The wheels of our pool robot show a bare web on the outside and need a cover that looks finished.

Measure Z outward along the wheel's axis from the outer face of the thrust washer it runs against, in mm. The rim offers a seat at Z 35.5 in a bore of 122 diameter, its mouth eased to 122.2. A groove 0.55 deep runs round the bore from Z 38 to 39; below Z 38 it slopes back to the bore, which it meets at Z 36.7. Behind the cover, the wheel's web rises from Z 24.5 at the hub to the seat. The hub cap, 34 diameter, reaches Z 36.3, doesn't turn with the wheel and must stay accessible.

The tyre ends at Z 43; please stay below Z 46. The cover will brush along pool walls. It should go on without tools and stay on for good. Sun and chlorine. We need 80,000 a year.

At 80,000 a year without fasteners, this is a snap-in injection moulding in UV-stabilised ABS. Plain ABS fades and turns brittle in the sun, and the snap has to hold for good.

The edge is 121.8 mm across and carries a bead 0.55 mm high at Z 38.5. Going in, the bead is squeezed by 0.45 mm on a radius of 61, a strain of 0.7%. It has a sloping lead-in below and a square back, so it enters easily and resists coming out. The mould parts on its crest.

The front is a shallow cone, about 2 mm thick, that falls 11 mm from the edge at Z 44 to the hub. It follows the web behind it. A 35 mm hole leaves 0.5 mm all round the standing hub cap. Four hollow, swept pads rise from the cone to Z 43.4 and stiffen it. The edge stands 1 mm past the tyre, so it will show scratches from the walls.

CAD program (CadQuery, mm):

```python
"""Wheel face, moulded in UV-stabilised ABS."""

import math
import cadquery as cq

FACE_R, FACE_TOP, FACE_DISH, FACE_WALL, PADS = 60.9, 44, 11, 2, 4
FACE_SEAT, BEAD_Z, BEAD, GATE_R = 35.5, 38.5, 0.55, 20
RETAINER_D = 34


def tan(angle):
    return math.tan(math.radians(angle))


def polar(r, angle):
    return r * math.cos(math.radians(angle)), r * math.sin(math.radians(angle))


def turned(points):
    """A body of revolution about Z from (radius, height) points."""
    return cq.Workplane("YZ").polyline(points).close().revolve(360, (0, 0, 0), (0, 1, 0))


def bead_line():
    """The bead on the face's skirt, downward as (r, z)."""
    r = FACE_R
    return [(r, BEAD_Z + 0.4), (r + BEAD, BEAD_Z + 0.4), (r + BEAD, BEAD_Z - 0.4), (r - 0.1, BEAD_Z - 1.8)]


def face_pad(inset):
    """One of the swept pads that stand in the dish, set in by inset."""
    plan = (
        cq.Workplane("XY")
        .moveTo(*polar(25, 0))
        .threePointArc(polar(42, 12), polar(62, 21))
        .threePointArc(polar(63, 45), polar(62, 69))
        .threePointArc(polar(38, 47), polar(25, 0))
        .close()
        .val()
    )
    inner = min(plan.Vertices(), key=lambda v: v.Center().Length)
    plan = plan.fillet2D(0.6, [inner])
    top = FACE_TOP - 0.6 - inset
    upper = plan.offset2D(2.2 - inset)[0].moved(cq.Location((0, 0, top)))
    lower = plan.offset2D(4.6 - inset)[0].moved(cq.Location((0, 0, top - 14)))
    return cq.Workplane(obj=cq.Solid.makeLoft([upper, lower], True))


def dish(inset=0):
    """All that lies behind the wheel face's front, set in by inset."""
    hole, low, top, edge = RETAINER_D / 2 + 0.5, FACE_TOP - FACE_DISH - inset, FACE_TOP - inset, FACE_R - inset
    if inset:
        rim = [(edge + 0.2, 20), (edge - 0.1, top - 1.4), (edge - 1.4, top - 0.4)]
    else:
        rim = [
            (edge - 3, 20),
            (edge - 3, FACE_SEAT),
            (edge - 0.2, FACE_SEAT),
            *reversed(bead_line()),
            (edge - 0.1, top - 0.8),
            (edge - 1.8, top),
        ]
    form = turned([(0, 20), *rim, (hole, low), (0, low)])
    limit = turned([(0, 20), (edge - 2, 20), (edge - 2, 50), (0, 50)])
    pad = face_pad(inset)
    for k in range(PADS):
        form = form.union(pad.rotate((0, 0, 0), (0, 0, 1), k * 360 / PADS).intersect(limit))
    return form


skirt_clearance = (
    cq.Workplane("XY", origin=(0, 0, 10))
    .circle(FACE_R + 4)
    .circle(FACE_R - 4)
    .extrude(FACE_SEAT - 10)
)
retainer_hole = cq.Workplane("XY", origin=(0, 0, 10)).circle((RETAINER_D + 1) / 2).extrude(40)

# gate pad
gate_pad = cq.Workplane(
    obj=cq.Solid.makeCone(
        1.5,
        1.5 + FACE_WALL * tan(2),
        FACE_WALL,
        cq.Vector(GATE_R, 0, FACE_TOP - FACE_DISH - FACE_WALL),
        cq.Vector(0, 0, 1),
    )
)

result = (
    dish()
    .cut(dish(FACE_WALL))
    .cut(skirt_clearance)
    .cut(retainer_hole)
    .union(gate_pad)
)
```
